- Job: one of two side members that carry a drinks trolley's push handle, the rear of its shelf and the bar that the towed rider hitches to.
- Datum: the axis of a vertical 22 mm post, at the height where this part leaves it; x to the rear, z up. All axes below cross the part's own plane, except the post's and those of the rails and rods that lie in it.
- Handle corner: a 32 mm ball centred at x 394, z 554. The part arrives level, from the front.
- Cross bar, 22 mm, running sideways: x 190, z 102.
- Shelf rails, 12 mm: x 199, z 422. Guard rods, 8 mm: x 234, z 502.
- Load: 163 N sideways at the cross bar, when a guest leans on the rider.
- Indoors, with spilled drinks; brass look.
- 60 a year.

All five connections lie in one upright plane, so a single tube with two bends in that plane can reach them without a joint. I use 304 tube, 22 x 1.2, polished and brass plated.

Both bends have a 150 mm radius. That leaves straights of 43, 254 and 33 mm, and carries the tube through the three crossing points.

If the foot takes the whole side load, it sees 163 N x 179 mm of bending and 163 N x 102 mm of twist. On a section modulus of 387 mm³ that is about 84 MPa, well below yield.

The foot is notched with a 22.2 mm hole saw to sit round the post. The top end is cut square, 12.65 mm short of the ball's centre. There the edge of the bore touches the ball, and the outer edge stands about 1 mm off it, which leaves a groove for the weld.

CAD program (FreeCAD, mm):

```python
"""Handle upright."""

import FreeCAD as App
import Part
from FreeCAD import Vector
from math import sqrt

Z = Vector(0, 0, 1)
TUBE = 22
TUBE_WALL = 1.2
NOTCH = 22.2  # hole saw for the tube joints
EAR = 5
SHORT_POST_X = -40
UPRIGHT_X = 158
HANDLE_X = 354
HANDLE_FOOT_Z = 378
HANDLE_Z = 932
SWEEP_R = 150
HANDLE_BALL = 32
HANDLE_BALL_GAP = sqrt(HANDLE_BALL**2 - (TUBE - 2 * TUBE_WALL) ** 2) / 2


def notch(point, along, d=NOTCH, across=TUBE):
    return Part.makeCylinder(d / 2, 2 * across, point - along * across, along)


def handle_upright_path():
    run, rise = UPRIGHT_X - SHORT_POST_X, HANDLE_Z - HANDLE_FOOT_Z
    end = HANDLE_X - SHORT_POST_X - HANDLE_BALL_GAP
    r = SWEEP_R
    mid = r * (1 - sqrt(0.5))
    start = Vector(EAR, 0, 0)
    a = Vector(run - r, 0, 0)
    b = Vector(run, 0, r)
    c = Vector(run, 0, rise - r)
    d = Vector(run + r, 0, rise)
    return Part.Wire([
        Part.LineSegment(start, a).toShape(),
        Part.Arc(a, Vector(run - mid, 0, mid), b).toShape(),
        Part.LineSegment(b, c).toShape(),
        Part.Arc(c, Vector(run + mid, 0, rise - mid), d).toShape(),
        Part.LineSegment(d, Vector(end, 0, rise)).toShape(),
    ])


def sweep(path, radius):
    profile = Part.Circle(Vector(EAR, 0, 0), Vector(1, 0, 0), radius).toShape()
    return path.makePipeShell([Part.Wire([profile])], True, False)


path = handle_upright_path()
d = TUBE
wall = TUBE_WALL

tube = sweep(path, d / 2).cut(sweep(path, d / 2 - wall))
tube = tube.cut(notch(Vector(0, 0, 0), -Z))

result = tube
Part.show(result)
```
